- One of two plain bearings on which a steel lever rocks about a hollow steel pivot, in a wet bottling plant.
- Pivot: 11.96 mm outside. Lever: bored 14 H7 right through, 18 mm high.
- Heights from the lever's lower face: the pivot has a collar at −0.3 mm and a lid at 18.5 mm. The lever must run on the bushes, not on its own faces, with about 0.2 mm of end play.
- The pivot has a 6.5 mm side window between 4.25 and 10.75 mm. A dog, 3.8 mm across, crosses the bearing gap at 12.5 mm.
- Worst load on one bush: 350 N sideways. Motion: up to 12° back and forth on each cap, greased.
- 1,800 a year.

The dog's upper edge is at 14.4 mm and the upper bush must end at 18.3 mm, so that bush can be 3.9 mm long at most. At the lower end the window leaves 4.5 mm. A length of 3.5 mm suits both places, so one part serves top and bottom. It clears the dog by 0.4 mm and stands 0.3 mm proud of the lever to take the end thrust.

The chamfers leave 2.9 mm of the bore to bear on, so the load is 350 / (12 × 2.9) = 10 MPa, slow and greased, which phosphor bronze carries. Bushes are turned from bronze stock.

The outside is 14.04 mm for a press fit. Pressing closes the bore by about as much as the bush is oversize, so the bore is reamed to 12.03 mm beforehand and still runs on the 11.96 mm pivot. Chamfers of 0.3 mm lead the bush in.

The part in build123d (millimetres):

```python
"""Lever bush.

z = 0 is the bush's own lower end: 0.3 mm below the lever's lower face for the lower bush, 14.8 mm above it for the upper.
"""

from build123d import *

FINE_EDGE = 0.3
BUSH_PRESS = 0.04
REAMED_OVER = 0.03
PIVOT_D = 12
BUSH_D = 14
LEVER_BUSH_L = 3.5
outer = BUSH_D + BUSH_PRESS
bore = PIVOT_D + REAMED_OVER
length = LEVER_BUSH_L
edge = FINE_EDGE

with BuildPart() as ring:
    with BuildSketch():
        Circle(outer / 2)
        Circle(bore / 2, mode=Mode.SUBTRACT)
    extrude(amount=length)
    if edge:
        chamfer(ring.edges().filter_by(GeomType.CIRCLE), edge)

result = ring.part
```
